A two-wheeled robot of 0.55 kg balances by leaning and steering on smooth indoor floors, and needs 1,200 tyres a year. Each fits a plastic rim 64.8 mm across and 3.5 mm thick, with 0.4 mm chamfers and twelve evenly spaced notches of 1.8 mm radius cut into its edge. The axle runs 35 mm above the floor. The tyre must roll smoothly from upright to a lean of at least 10 degrees, pass 0.15 N·m from the rim without slipping, and go on by hand without glue. On the rear wheel, the frame's walls stand 10 mm to each side of the tyre's middle plane.

Leaning decides the section. The tyre is 7.5 mm wide with a crown of about 7.5 mm radius, so the contact moves smoothly across it up to some 30 degrees of lean. A flat tread would tip onto its edge.

Natural rubber grips well and stretches over the rim. The groove is moulded 0.4 mm smaller in radius than the rim, a stretch of 1.25 percent. Lips 2 mm thick reach 3 mm down each side of the rim and keep the tyre from rolling off. Twelve ribs of 1.6 mm radius sit in the rim's notches and carry the drive.

The groove is an undercut, so the tyre is pressed between two mould halves round a loose core ring and stretched off it afterwards. The tread has 48 grooves a side, staggered and open to the edge. They stop 0.45 mm short of the middle, which leaves an unbroken band to roll on when upright.

The model, in build123d:

```python
"""Tyre."""

from build123d import *

WHEEL_R = 35
TYRE_W, TYRE_LIP_R, TYRE_SHOULDER_R, TYRE_STRETCH = 7.5, 29, 34, 0.4
TREAD_COUNT, TREAD_W, TREAD_L, TREAD_TIP, TREAD_FLOOR_R = 48, 3.2, 3.4, 0.8, 33.7
DISC_R = 32.4
DISC_T = 3.5
RIM_KEYS, RIM_KEY_R = 12, 1.8  # notches in the rim and ribs in the tyre carry the drive

# Drawn as moulded; on the rim it grows by nearly TYRE_STRETCH all round
w, t, seat = TYRE_W / 2, DISC_T / 2, DISC_R - TYRE_STRETCH
with BuildPart() as tyre:
    with BuildSketch(Plane.XZ):
        with BuildLine():
            Polyline((TYRE_SHOULDER_R, w), (TYRE_LIP_R + 1, w), (TYRE_LIP_R, w - 1), (TYRE_LIP_R, t), (seat, t), (seat, -t), (TYRE_LIP_R, -t), (TYRE_LIP_R, 1 - w), (TYRE_LIP_R + 1, -w), (TYRE_SHOULDER_R, -w))
            ThreePointArc((TYRE_SHOULDER_R, -w), (WHEEL_R, 0), (TYRE_SHOULDER_R, w))
        make_face()
    revolve(axis=Axis.Z)
    with PolarLocations(seat, RIM_KEYS, start_angle=180 / RIM_KEYS):
        Cylinder(RIM_KEY_R - TYRE_STRETCH / 2, DISC_T)
    deep, tip = WHEEL_R - TREAD_FLOOR_R, TREAD_TIP / 2
    with Locations(*[Rot(0, 0, 180 * k / TREAD_COUNT) * Rot(180 * (k % 2), 0, 0) * Location((WHEEL_R, 0, w + 0.1), (-90, 0, 0)) for k in range(2 * TREAD_COUNT)]):  # zigzag tread, open to the sides
        Wedge(2 * deep, TREAD_L, TREAD_W, deep - tip, TREAD_W / 2 - tip, deep + tip, TREAD_W / 2 + tip, align=(Align.CENTER, Align.MIN, Align.CENTER), mode=Mode.SUBTRACT)

result = tyre.part
```
